- Slides in a telescope's focuser and carries the pull-out eyepiece tube.
- Datum: the rear end.
- Outside: a fixed tube with a 24 mm bore, starting 25 ahead of the datum at mid-travel. Travel is 10 each way.
- Drive pin: M3 shank 2.8 long, centred at 47, its 5 mm head resting on the outside.
- Felt strip, 1 thick and 4 wide, ahead of the pin. It must be squeezed to 0.85 against the 24 mm bore.
- Inside: the eyepiece tube, 18 across. A 20 mm ring on its front end must stop against this tube's front face, 69 from the datum.
- Rear: a bush with a 22 × 0.5 thread enters 6 mm.
- Loads: 10 N of focusing, and 50 N when the eyepiece is pulled hard to its stop.
- Indoors, hand worked.
- 600 a year.

At the rear end of its travel only 34 mm of this tube is still guided, so the fit matters: 23.95 mm outside in a 24 mm bore. It is turned from free-cutting brass.

The front 26 mm is bored 18.1 mm, close to the eyepiece tube. That part does three jobs. It guides the eyepiece tube, its end face stops the 20 mm ring, and its 2.9 mm wall takes the M3 pin without the shank reaching the bore.

Behind that the bore opens to 21.5 mm, clear of the eyepiece tube, and the last 7 mm is threaded for the bush. The wall there is still about 1 mm.

The felt's groove is 4 mm wide with a floor 22.3 mm across, which leaves the strip its 0.85 mm. It lies from 62 to 66 mm, ahead of the pin.

The model, in CadQuery:

```python
"""Focus tube."""

import cadquery as cq

PLAY = 0.05
EDGE = 0.3
FINE = 0.5
SOCKET = 6
GUIDE_D = 26
GUIDE_BORE = 24
GUIDE_AT = -142.5
COLLAR_W = 7.5
GRIP_LEN = 29
PIN_THREAD = 3
FOCUS_AT = -167.5
FOCUS_LEN, FOCUS_STEP = 69, 43  # ahead of the step it guides the draw tube and carries the pin; its end stops the draw at the working length
BUSH_THREAD_D = 22
FELT_T = 1
FELT_SQUEEZE = 0.15
FELT_W = 4
FOCUS_FELT_Z = 62
DRAW_D = 18
DRAW_PLAY = 0.1
PIN_Z = COLLAR_W + GRIP_LEN / 2
FOCUS_PIN_Z = GUIDE_AT + PIN_Z - FOCUS_AT
FELT_ROOM = 2 * (FELT_T - FELT_SQUEEZE)
FOCUS_FELT_D = GUIDE_BORE - FELT_ROOM


d, core, bore = GUIDE_BORE - PLAY, BUSH_THREAD_D - FINE, DRAW_D + DRAW_PLAY

felt_groove = (
    cq.Workplane("XY", origin=(0, 0, FOCUS_FELT_Z))
    .circle(GUIDE_D / 2)
    .circle(FOCUS_FELT_D / 2)
    .extrude(FELT_W)
)
pin_hole = (
    cq.Workplane("YZ", origin=(d / 2, 0, FOCUS_PIN_Z))
    .circle(PIN_THREAD / 2)
    .extrude(-5)
)

tube = (
    cq.Workplane("XY")
    .circle(d / 2)
    .extrude(FOCUS_LEN)
    .faces("<Z").edges().chamfer(0.2)
    .faces(">Z").edges().chamfer(EDGE)
    .cut(cq.Workplane("XY").circle(bore / 2).extrude(FOCUS_LEN))
    .cut(cq.Workplane("XY").circle(core / 2).extrude(FOCUS_STEP))
    .cut(cq.Workplane("XY").circle(BUSH_THREAD_D / 2).extrude(SOCKET + 1))
    .cut(felt_groove)
    .cut(pin_hole)
)

result = tube
```
